A screw terminal for copper wires of 1 to 25 mm² needs a moving clamp that pulls the wire against a fixed copper tail, 9 mm wide and 1.2 thick. The M5 x 0.8 screw turns in place: its tip rests on the tail's front face, and its head begins 15 in front of that face. The clamp rides on this screw and has to open at least 9 mm behind the tail, where a stop allows it to reach 11.4 behind the tail's rear face. Guides 14.5 apart keep it from turning, and end walls leave it 10.1 along the wire. At 2.5 N m the screw pulls with about 2,500 N. With four in each unit, 200,000 are needed a year, for dry indoor cabinets.

The clamp has to encircle tail and wire, so I fold it from one strip into a loop, 10 wide and 10.9 high inside and 9.6 long. Fully open, that leaves 9.4 for the wire behind the tail.

One 2 mm wall would hold only two and a half turns of M5. I overlap the strip's ends and tap through both, which gives 4 mm, or five turns, without a separate nut.

The floor carries the wire over its 10 mm span: 2,500 x 10 / 8 / 6.4 = 490 MPa. Beside the thread I estimate up to 830. Soft DC01 folds well at a 1 mm inside radius but would yield at either figure, so the cage is case-hardened after tapping, then zinc-plated and baked. Outside it is 14 wide, which leaves 0.25 to each guide.

The model, in FreeCAD:

```python
"""Cage. A loop of strip whose ends overlap; the thread runs through both.

Z = 0 is the inner face of the floor, behind the wire; +Z points to the front, toward the screw's head. The wire runs along Y.
"""

import math

import FreeCAD as App
import Part
from FreeCAD import Vector

SCREW_D = 5
CAGE_T = 2
CAGE_R = 1
CAGE_W = 10
CAGE_IN = 10.9
CAGE_L = 9.6


def strip(points, radius, thickness, width):
    """Bent strip along a middle line in the XZ plane; radius is inside, one for all bends."""
    r = radius + thickness / 2
    middle = [Vector(x, -width / 2, z) for x, z in points]
    dirs = [(b - a).normalize() for a, b in zip(middle, middle[1:])]
    normals = [d.cross(Vector(0, 1, 0)) for d in dirs]

    def side(offset):
        first = start = middle[0] + normals[0] * offset
        edges = []
        for i in range(1, len(middle) - 1):
            before, after = dirs[i - 1], dirs[i]
            half = before.getAngle(after) / 2
            setback = r * math.tan(half)
            inward = (after - before).normalize()
            across = (normals[i - 1] + normals[i]).normalize()
            p1 = middle[i] - before * setback + normals[i - 1] * offset
            p2 = middle[i] + inward * (r / math.cos(half) - r) + across * offset
            p3 = middle[i] + after * setback + normals[i] * offset
            edges.append(Part.LineSegment(start, p1).toShape())
            edges.append(Part.Arc(p1, p2, p3).toShape())
            start = p3
        last = middle[-1] + normals[-1] * offset
        edges.append(Part.LineSegment(start, last).toShape())
        return edges, first, last

    edges_a, first_a, last_a = side(thickness / 2)
    edges_b, first_b, last_b = side(-thickness / 2)
    end = Part.LineSegment(last_a, last_b).toShape()
    start = Part.LineSegment(first_b, first_a).toShape()
    outline = Part.Wire(edges_a + [end] + edges_b[::-1] + [start])
    return Part.Face(outline).extrude(Vector(0, width, 0))


CAGE_X = (CAGE_W + CAGE_T) / 2
CAGE = [(CAGE_X - CAGE_T, CAGE_IN + CAGE_T / 2), (-CAGE_X, CAGE_IN + CAGE_T / 2), (-CAGE_X, -CAGE_T / 2), (CAGE_X, -CAGE_T / 2),
        (CAGE_X, CAGE_IN + 1.5 * CAGE_T + 0.05), (-CAGE_X, CAGE_IN + 1.5 * CAGE_T + 0.05)]

part = strip(CAGE, CAGE_R, CAGE_T, CAGE_L)
hole = Part.makeCylinder(SCREW_D / 2, 3 * CAGE_T, Vector(0, 0, CAGE_IN - CAGE_T / 2))

result = part.cut(hole)
Part.show(result)
```
